Job: close the blind end of a 12 mm air cylinder and back up its rubber stop. Quantity: 4,000 a year.

Datum is the plane on which the rubber stop rests; distances run outward from it. The housing has a 13.5 mm seat as far as 6.0 mm, with a lead-in at 20° to the axis that opens its end to 14.2 mm, then a 15 mm mouth. A DIN 472 15 × 1 circlip, in a 15.7 mm groove, bears at 7.2 mm. A 2 mm air hole opens through the seat's wall, centred at 0.7 mm, and its air must get to the middle of the piston. The rubber has a 7.5 mm hole. Through it a 5.5 mm screw head comes 1.0 mm past the datum, and 1.6 mm when the rubber is squeezed.

The cover holds 10 bar without leaking and takes 670 N outward at each impact. It is removed for service, at −10 to +60 °C.

All the main surfaces are round about one axis, so this is a turned 6061-T6 plug, anodised, with one slot milled across it.

The inner 1.8 mm is a nose 11.5 mm across. It backs the rubber and leaves a 1 mm gap all round, into which the air hole opens. A slot 1.5 mm wide and deep takes the air from there to the middle.

A pocket 7 mm across and 2.5 mm deep clears the screw head by 0.9 mm at full squeeze. Behind it 4.7 mm of metal remains.

The O-ring groove has an 11.1 mm floor. In the 13.5 mm seat this leaves 1.2 mm for a 1.5 mm cord, a 20% squeeze. Fitted, the ring is 14.1 mm across and passes the 15 mm mouth and its groove without touching.

A 14.9 × 1.2 mm flange stops on the mouth's floor and sets the depth. Its outer edge has only a 0.1 mm chamfer, to keep full contact with the circlip.

The part in CadQuery (millimetres):

```python
"""Rear cover. The inner face is at z = 0."""

import cadquery as cq

STROKE = 10
EDGE = 0.2
LEAD_IN = 0.3
BODY_L = 46
PISTON_L = 10
FRONT_STOP_Y = 14.3  # the faces of the cushions
REAR_STOP_Y = FRONT_STOP_Y + STROKE + PISTON_L
SEAT_D = 13.5
MOUTH_D = 15
CLIP_GROOVE_W = 1.1
CLIP_MARGIN = 1.4  # leaves the standard's 1.1 of full bore beyond the lead-in
COVER_SUNK = CLIP_MARGIN + CLIP_GROOVE_W
FLANGE_T = 1.2
CUSHION_T = 2
COVER_D = SEAT_D - 0.05
FLANGE_D = MOUTH_D - 0.1
REAR_COVER_L = BODY_L - REAR_STOP_Y - CUSHION_T - COVER_SUNK
CLIP_EDGE = 0.1  # kept small where the circlip bears
NOSE_D = 11.5  # backs the cushion; the airway opens beside it
NOSE_L = 1.8
AIR_SLOT = 1.5  # wide and deep, across the nose
COVER_RING_GROOVE = (2.8, 2, 11.1)
COVER_HOLE_D = 7  # clears the piston screw's head
REAR_POCKET_L = 2.5


def cover_blank(length):
    """A nose with an air slot, a spigot with an O-ring groove, and a flange."""
    nose = cq.Workplane("XY").circle(NOSE_D / 2).extrude(NOSE_L).faces("<Z").edges().chamfer(EDGE)
    spigot = (
        cq.Workplane("XY", origin=(0, 0, NOSE_L))
        .circle(COVER_D / 2)
        .extrude(length - FLANGE_T - NOSE_L)
        .faces("<Z")
        .edges()
        .chamfer(LEAD_IN)
    )
    flange = (
        cq.Workplane("XY", origin=(0, 0, length - FLANGE_T))
        .circle(FLANGE_D / 2)
        .extrude(FLANGE_T)
        .faces(">Z")
        .edges()
        .chamfer(CLIP_EDGE)
    )
    start, width, floor_d = COVER_RING_GROOVE
    ring_groove = (
        cq.Workplane("XY", origin=(0, 0, start))
        .circle(SEAT_D / 2)
        .circle(floor_d / 2)
        .extrude(width)
    )
    air_slot = cq.Workplane("XY").rect(SEAT_D, AIR_SLOT).extrude(AIR_SLOT)
    return nose.union(spigot).union(flange).cut(ring_groove).cut(air_slot)


pocket = cq.Workplane("XY").circle(COVER_HOLE_D / 2).extrude(REAR_POCKET_L)

result = cover_blank(REAR_COVER_L).cut(pocket)
```
